A small porch roof over a cat's doorway needs a waterproof cover that a cat of 80 N can stand on; 2,000 a year are wanted. Its deck is 6 mm thick and 232 mm wide and falls 5° away from the wall; measured up the slope from the line where the drip edge may end, the deck runs from 4 to 158 mm, and its two sides sit 10 mm deep in channels with a slot 10 mm high. Rain must drip off the front without creeping back along the underside or into the deck's cut edge.

The front edge of the deck is the part that would rot, so the cover wraps round it. I use 2 mm roofing felt in one piece, 232 mm wide, cut flat and folded. The blank is about 171 mm long.

The felt covers the top up to the deck's rear edge at 158 mm. At the front it turns down on a 4 mm outside radius and runs back underneath to 10 mm, which leaves 6 mm under the deck to fix it by. The deck stops 2 mm short of the fold's inside, so the felt bends round air and not over a sharp corner, where it would crack.

At the sides it ends flush with the deck. Two layers of felt and the deck make 2 + 6 + 2 = 10 mm at the front, which just fills the slots, so the channels cover the raw side edges.

The model, in CadQuery:

```python
"""Awning felt."""

import cadquery as cq

felt_t = 2
felt_return = 10
awning_w = 248
awning_l = 158
awning_t = 6
awning_trim_w = 18
awning_groove = 10
awning_web = awning_trim_w - awning_groove
awning_deck_w = awning_w - 2 * awning_web
nose = 2 * felt_t  # the felt's outside radius at an eave
w = awning_deck_w
length = awning_l
t = awning_t

result = (
    cq.Workplane("YZ")
    .moveTo(felt_return, -felt_t)
    .lineTo(felt_return, 0)
    .lineTo(nose, 0)
    .tangentArcPoint((felt_t, felt_t), relative=False)
    .lineTo(felt_t, t - felt_t)
    .tangentArcPoint((nose, t), relative=False)
    .lineTo(length, t)
    .lineTo(length, t + felt_t)
    .lineTo(nose, t + felt_t)
    .tangentArcPoint((0, t + felt_t - nose), relative=False)
    .lineTo(0, nose - felt_t)
    .tangentArcPoint((nose, -felt_t), relative=False)
    .close()
    .extrude(w / 2, both=True)
)
```
